Between a quadcopter's battery and the flat deck it is strapped to, we need something that grips and cushions.

With the origin at the deck's centre, the pack covers 104 mm along x and 35 mm along y, and weighs 420 g. The deck has a window in the middle, 42 x 19 mm, and strap slots whose inner edges are at y = ±17.5. Between them the deck is solid out to x = ±32.

Four button-head screws hold the deck down at (±31.5, ±12). Their heads are 5.7 mm across and 1.65 mm high, and they must never touch the pack's soft wrap. In a hard landing the pack presses down with about 310 N.

The pad must stay in place when the pack is taken off, many times a day. We build 300 craft a year.

The pack must stay clear of the screw heads even at 310 N. I use 3 mm self-adhesive EPDM sheet, cut to outline. It grips the wrap, and the adhesive keeps it on the deck when the pack comes off.

The body is 54 x 32 mm, which ends 1.6 mm short of the screw heads and 1.5 mm short of the strap slots. A tongue 16 mm wide at each end runs out between the heads to x = ±31.5. It supports the pack right beside the screws, where it could otherwise tip onto them.

The middle is cut out, 50 x 21 mm, because the deck has a window there and rubber over it would carry nothing.

About 860 mm² remain. At 310 N the pressure is 0.36 MPa. With a modulus of about 4 MPa, the pad gives 0.3 mm. The heads stand 1.35 mm below its top, so about 1 mm is left.

CAD program (CadQuery, mm):

```python
"""Battery pad."""

import cadquery as cq

PAD_T = 3
PAD, PAD_TONGUE = (54, 32), (63, 16)


def rounded(length, width, radius):
    """A plate with rounded corners."""
    return cq.Workplane("XY").rect(length, width).extrude(PAD_T).edges("|Z").fillet(radius)


x, half = PAD[0] / 2, PAD_TONGUE[1] / 2
pad = (
    rounded(*PAD, 4)
    .union(rounded(*PAD_TONGUE, 2.5))
    # inner corners between pad and tongues
    .edges("|Z")
    .edges(cq.selectors.BoxSelector((-x - 1, -half - 1, -1), (x + 1, half + 1, PAD_T + 1)))
    .fillet(1.5)
    .cut(rounded(PAD[0] - 4, PAD[1] - 11, 8))
)

result = pad
```
